Each arm of a drone folds sideways at a joint, and this is the half that stays on the frame. The datum is the arm's axis at the parting face. A carbon tube, 60 mm outside, ends 14 mm behind the face and has an upright 6.6 mm hole 68 mm behind it; leads of 9, 9 and 5 mm come through it. In the plane of the face, 54 mm to one side, an upright 10 mm pin carries the other half's eye, 64 mm high over its bushes. On the other side, 51 mm out and 12 mm back, a draw bolt's eye, 9 mm thick, swings on an 8 mm pin and pulls the faces shut with 1.5 kN. The latch's tongue, 9 mm thick and 22 wide, comes in 34 mm back to within 42 mm of the axis; an M8×1 plunger from above locks it 30 mm back and 53.5 mm out. Two 6 mm proximity switches watch the face and the tongue. Lift bends the joint with 460 N m. We build 240 a year, for outdoor use.

Pin, face and tube seat must agree closely, so the knuckle is one piece, milled from 6061-T6 and anodised.

Lift tries to open the face, and the pin resists with its two lugs. They are 11 mm thick and 64.4 mm apart, so 460 N m becomes 460 / 0.0754 = 6.1 kN on each. At the lug's root, 18 mm from the pin and 38 mm long, that bends it with 41 MPa.

The face is 72 × 86 mm, broad enough to seat the other half squarely. Behind it the tube is bonded into a seat 76 mm deep, 60.2 mm in bore. Ribs above and below the sleeve back a cross bolt through the tube's hole. A 52 mm bore lets the leads by.

Two ears, 15 mm thick with a 10 mm slot between them, take the draw bolt's eye and the tongue. The upper one has the plunger's thread and the lower one a switch hole; the other switch hole opens in the face.

The model, in CadQuery:

```python
"""Inner knuckle."""

import cadquery as cq

CLEAR = {3: 3.4, 4: 4.5, 5: 5.5, 6: 6.6, 8: 9}
TUBE_SEAT = 60.2
PIN_D = 10
LUG_GAP = 64.4
LUG_T = 11
LUG_R = 11
PIN_GRIP = LUG_GAP + 2 * LUG_T
BOSS_D = 68
WAY_D = 52
KNUCKLE_W = 72
RIB_W = 18
RIB_H = 82
HINGE_Y = 54
INNER_BLOCK, INNER_L, INNER_CROSS = 38, 90, -68
TUBE_STOP = 14
LATCH_Y, LATCH_H, LATCH_SLOT, LATCH_OUT, DRAW_X = -51, 40, 10, -64, -12
CATCH_AT = (-30, -53.5, 0)
SWITCH_AT = (0, -24, 31)
SWITCH_D = 6.1
LATCH_PIN_D = 8


def round_edge(body, middle, radius):
    """Fillet the edge whose middle is at a point."""
    return body.edges(cq.selectors.NearestToPointSelector(middle)).fillet(radius)


w, h, slot = KNUCKLE_W / 2, PIN_GRIP / 2, LATCH_SLOT / 2
tip = HINGE_Y + LUG_R + 2

# Section across the tube: corners (y, z, radius), the lug first and then the latch
lugs = [(w, LUG_GAP / 2, 5.5), (tip, LUG_GAP / 2, 0), (tip, h, 0)]
latch = [(-w, h, 9), (-w, LATCH_H / 2, 6), (LATCH_OUT, LATCH_H / 2, 4), (LATCH_OUT, slot, 0), (-w - 2, slot, 4.5)]
upper = lugs + latch
section = upper + [(y, -z, r) for y, z, r in reversed(upper)]
block = (
    cq.Workplane("YZ", origin=(-INNER_BLOCK, 0, 0))
    .polyline([(y, z) for y, z, r in section])
    .close()
    .extrude(INNER_BLOCK + LUG_R)
)
for y, z, r in section:
    if r:
        block = round_edge(block, ((LUG_R - INNER_BLOCK) / 2, y, z), r)

# Plan of the block and its lugs: corners (x, y, radius)
lug_plan = [
    (-INNER_BLOCK, 2 * LATCH_OUT, 0),
    (-INNER_BLOCK, HINGE_Y - 8, 6),
    (-10, HINGE_Y + LUG_R, 12),
    (LUG_R, HINGE_Y + LUG_R, LUG_R),
    (LUG_R, HINGE_Y - LUG_R, 5),
    (0, HINGE_Y - LUG_R, 0),
    (0, 2 * LATCH_OUT, 0),
]
plan = cq.Workplane("XY").polyline([(x, y) for x, y, r in lug_plan]).close().extrude(h, both=True)
for x, y, r in lug_plan:
    if r:
        plan = round_edge(plan, (x, y, 0), r)

# Sleeve round the tube, with its ribs blended into the boss
sleeve = (
    cq.Workplane("YZ")
    .circle(BOSS_D / 2)
    .extrude(-INNER_L)
    .union(cq.Workplane("YZ").rect(RIB_W, RIB_H).extrude(-INNER_L))
    .edges("|X")
    .filter(lambda e: abs(e.Center().y) < RIB_W and 30 < abs(e.Center().z) < RIB_H / 2 - 1)
    .fillet(8.5)
)

half = block.intersect(plan).union(sleeve)

# Tube seat, way through and cross bolt
half = (
    half.cut(cq.Workplane("YZ", origin=(-TUBE_STOP, 0, 0)).circle(TUBE_SEAT / 2).extrude(-INNER_L))
    .cut(cq.Workplane("YZ").circle(WAY_D / 2).extrude(-INNER_L))
    .cut(cq.Workplane("XY").center(INNER_CROSS, 0).circle(CLEAR[6] / 2).extrude(h, both=True))
)

# Hinge pin, latch pin, switch and catch
half = (
    half.cut(cq.Workplane("XY").center(0, HINGE_Y).circle(PIN_D / 2).extrude(h, both=True))
    .cut(cq.Workplane("XY").center(DRAW_X, LATCH_Y).circle(LATCH_PIN_D / 2).extrude(LATCH_H / 2, both=True))
    .cut(cq.Workplane("YZ", origin=SWITCH_AT).circle(SWITCH_D / 2).extrude(-INNER_BLOCK))
    .cut(cq.Workplane("XY", origin=CATCH_AT).circle(8 / 2).extrude(LATCH_H / 2))
    .cut(cq.Workplane("XY", origin=CATCH_AT).circle(SWITCH_D / 2).extrude(-LATCH_H / 2))
)

result = half
```
